A pair of angular contact bearings, 28 mm outside, locates the 16 mm ball screw of a robot's slide, and a cap has to keep their outer rings in the foot plate. The bearings end 1 mm below the plate's top face; there, four M3 threads lie on a 35 mm circle, the outer ring's inner edge is at 22.8 mm diameter, and the screw turns at up to 3,000 rpm through the middle. Upward thrust reaches 540 N, and the room above is a channel 48 mm wide in which the nut comes down to 12 mm over the plate. In front of the screw the slide's two rail blocks, 43 mm apart at their ends, come down beside the cap to 0.3 mm over the plate. 500 are needed each year.

The cap must press on the outer ring alone and touch nothing that turns. It is a ring, so it is turned from C45 bar, parted off, faced and drilled.

A spigot 27.96 mm across enters the bearings' seat in the plate by 1 mm and meets the ring. Inside 23 mm diameter the cap is relieved, which keeps it off the inner ring. The hole for the screw is 17 mm, half a millimetre clear all round.

The flange stands 0.3 mm off the plate when the spigot touches, so tightening always clamps the bearings and never just the plate.

The outside is 42 mm, which holds the 35 mm screw circle, fits the channel and leaves at least (43 - 42) / 2 = 0.5 mm to each rail block. The top is 5 mm above the plate, and the M3 heads end at 8 mm, 4 mm under the nut's lowest place. Each screw takes 540 / 4 = 135 N of thrust, far below what an M3 holds.

CAD program (FreeCAD, mm):

```python
"""Bearing cap."""

import math
import FreeCAD as App
import Part
from FreeCAD import Vector

FIT = 0.04
SCREW_D = 16
FIXED_BEARING = (12, 28, 8)
CAP_D = 42
CAP_T = 5
CAP_PCD = 35
DOWN = Vector(0, 0, -1)
CLEAR = {3: 3.4, 4: 4.5, 5: 5.5, 6: 6.6, 10: 11}
CLAMP_GAP = 0.3  # left open so that bearing rings are squeezed at their least width


def circle_of(pcd, count, z, first=0):
    return [Vector(pcd / 2 * math.cos(a), pcd / 2 * math.sin(a), z) for a in (math.radians(first + 360 * k / count) for k in range(count))]


def bevelled(points):
    """Corners (r, z) of a half section; a third number chamfers that corner."""
    corners = []
    for before, corner, after in zip(points[-1:] + points, points, points[1:] + points):
        here = Vector(corner[0], 0, corner[1])
        if len(corner) > 2:
            for p in (before, after):
                way = (Vector(p[0], 0, p[1]) - here).normalize()
                corners.append(here + way * corner[2])
        else:
            corners.append(here)
    return corners


def half_section(points):
    corners = bevelled(points)
    return Part.Face(Part.makePolygon(corners + corners[:1]))


CAP_SECTION = [(FIXED_BEARING[1] / 2 - 2.5, -1, 0.2), ((FIXED_BEARING[1] - FIT) / 2, -1, 0.3), ((FIXED_BEARING[1] - FIT) / 2, CLAMP_GAP), (CAP_D / 2, CLAMP_GAP, 0.3), (CAP_D / 2, CAP_T, 0.3),
               (SCREW_D / 2 + 0.5, CAP_T, 0.3), (SCREW_D / 2 + 0.5, 0.5, 0.3), (FIXED_BEARING[1] / 2 - 2.5, 0.5)]
over = 1
CAP_HOLES = [Part.makeCylinder(CLEAR[3] / 2, CAP_T + 2 * over, p, DOWN) for p in circle_of(CAP_PCD, 4, CAP_T + over, 45)]

cap = half_section(CAP_SECTION).revolve(Vector(0, 0, 0), Vector(0, 0, 1), 360)
cap = cap.cut(CAP_HOLES)

result = cap
Part.show(result)
```
